- Closes the electronics end of a pocket box and holds the board down. 100,000 a year.
- Datum: the tray's outer floor, at the box's mid-length. The tray's rim is at z = 15, 26 mm wide outside and 22 mm inside; the cover spans y = 2 to 50.
- Board top at z = 4.7. Two 2.2 mm tapping screws come up through it at y = 8.5 and 41, with tips at z = 11.5 and 9.5.
- A transformer stands 8 mm above the board at y = 31.5.
- Push button at y = 16: 6.4 mm across, top at z = 16.9, with a 9 mm flange whose top is at z = 14.8. It moves 0.25 mm and must not be struck in a fall.
- The battery door's tongue, 21.6 x 1 mm, reaches under the cover to y = 4.
- A cable grommet with a 3.6 mm neck sits in an open notch in the end wall, centred at z = 12.1. Its inner flange, 5.6 mm across, lies inside that wall from y = 47.1 to 48.3.
- A partition as high as the rim crosses the tray from y = 2.05 to 3.55.
- Top no higher than z = 20.

Two screws have to close the box and clamp the board, so two pillars reach down to the board's top at z = 4.7. Their 1.85 mm pilots give the screws 6.8 and 4.8 mm of thread, both over two diameters.

The plate is 2.1 mm thick, with its outer face at z = 17.2. That leaves the button 0.3 mm below the surface, in a dish 12 mm across that a fingertip can find. The hole is 7 mm, so the 9 mm flange cannot come out.

A lip 1.5 mm deep laps the seam inside the tray's walls. A rebate 1.1 mm deep takes the door's tongue, and a small tongue at the far end shuts the notch on the grommet.

It is moulded in ABS. Pillars, lip and rebate all face down, so a plain two-plate tool makes it without slides.

The part in CadQuery (millimetres):

```python
"""Cover."""

from math import radians, tan
import cadquery as cq

DRAFT = 1
SLOPE = tan(radians(DRAFT))
PLAY = 0.2
BOX_W, BOX_L, BOX_R, WALL, ROOM_W = 26, 100, 2.5, 1.5, 22
RIM_Z, LID_T, LAP_T, LAP_L = 15, 2.2, 1, 2
BOX_H, COVER_Z = RIM_Z + LID_T, RIM_Z + PLAY / 2
SPLIT_Y = 2
DOOR_W = ROOM_W - 2 * PLAY
CELL_L = 44.3
RIB_T = 1.1
CONTACT_T = 0.5
STRAP_H = 1
SPRING_L = 4
BAY_START = -48.25
BAY_END = BAY_START + 2 * CONTACT_T + SPRING_L + CELL_L + STRAP_H
BOARD_T = 1.2
BOARD_Z = 3.5
BOARD_TOP = BOARD_Z + BOARD_T
SCREW_PILOT = 1.85
COVER_SCREW_Y, CLIP_SCREW_Y, PILLAR_D, PILOT_DEPTH = 8.5, 41, 4.6, 10
SWITCH_Y = 16
BUTTON_D = 6.4
DISH_D, DISH_DEPTH = 12, 0.8  # the button stands in it, 0.3 below the cover's face
RELIEF_Z = 12.1
RELIEF_NECK = 3.6
RELIEF_D = 5.6


def box_outline(inset=0):
    return (
        cq.Sketch()
        .rect(BOX_W - 2 * inset, BOX_L - 2 * inset)
        .vertices()
        .fillet(BOX_R - inset)
    )


def block(x, y, z, width, length, height):
    """A block about x, from y and z on."""
    return cq.Workplane("XY", origin=(x, y, z)).box(width, length, height, centered=(True, False, False))


def lip_outline(z, inset=0):
    """The right half of the lip, at height z."""
    x_end = RELIEF_D / 2 + 2 * PLAY + inset
    x_out = DOOR_W / 2 - inset
    x_in = DOOR_W / 2 - RIB_T + inset
    y_start = BAY_END + 2 * WALL + inset
    y_out = BOX_L / 2 - WALL - PLAY - inset
    y_in = BOX_L / 2 - WALL - PLAY - RIB_T + inset
    r = BOX_R - WALL - inset
    return (
        cq.Workplane("XY", origin=(0, 0, z))
        .moveTo(x_in, y_start)
        .lineTo(x_out, y_start)
        .lineTo(x_out, y_out - r)
        .tangentArcPoint((x_out - r, y_out), relative=False)
        .lineTo(x_end, y_out)
        .lineTo(x_end, y_in)
        .lineTo(x_in, y_in)
        .close()
        .val()
    )


def make_cover():
    cover = (
        cq.Workplane("XY", origin=(0, 0, COVER_Z))
        .placeSketch(box_outline())
        .extrude(BOX_H - COVER_Z, taper=DRAFT)
        .faces(">Z")
        .edges()
        .fillet(0.8)
    )
    cover = cover.cut(block(0, SPLIT_Y - BOX_L, RIM_Z, 2 * BOX_W, BOX_L, BOX_H))
    cover = cover.cut(block(0, SPLIT_Y - LAP_L, RIM_Z, DOOR_W + 2 * PLAY, 2 * LAP_L, LAP_T + PLAY))  # rebate for the door's tongue

    # a lip that laps the seam, inside the walls
    lip = cq.Workplane(
        obj=cq.Solid.makeLoft([lip_outline(COVER_Z), lip_outline(COVER_Z - WALL, WALL * SLOPE)], True)
    )
    cover = cover.union(lip).union(lip.mirror("YZ"))

    # a tongue shuts the notch on the strain relief
    width, length = RELIEF_NECK + PLAY, WALL - PLAY
    depth = COVER_Z - RELIEF_Z - RELIEF_NECK / 2
    tongue = (
        cq.Workplane("XY", origin=(0, BOX_L / 2 - WALL + length / 2, COVER_Z))
        .rect(width, length)
        .workplane(offset=-depth)
        .rect(width - 2 * depth * SLOPE, length - 2 * depth * SLOPE)
        .loft(ruled=True)
    )
    cover = cover.union(tongue)

    for y in (COVER_SCREW_Y, CLIP_SCREW_Y):
        foot = cq.Vector(0, y, BOARD_TOP)
        height = COVER_Z - BOARD_TOP
        cover = cover.union(
            cq.Workplane(obj=cq.Solid.makeCone(PILLAR_D / 2, PILLAR_D / 2 + SLOPE * height, height, foot))
        )
        cover = cover.cut(
            cq.Workplane(obj=cq.Solid.makeCone(SCREW_PILOT / 2, SCREW_PILOT / 2 - 0.1, PILOT_DEPTH, foot))
        )

    button_hole = cq.Workplane("XY", origin=(0, SWITCH_Y, RIM_Z)).circle(BUTTON_D / 2 + 0.3).extrude(BOX_H)
    dish = cq.Workplane(
        obj=cq.Solid.makeCone(BUTTON_D / 2, DISH_D / 2, DISH_DEPTH, cq.Vector(0, SWITCH_Y, BOX_H - DISH_DEPTH))
    )
    return cover.cut(button_hole).cut(dish)


result = make_cover()
```
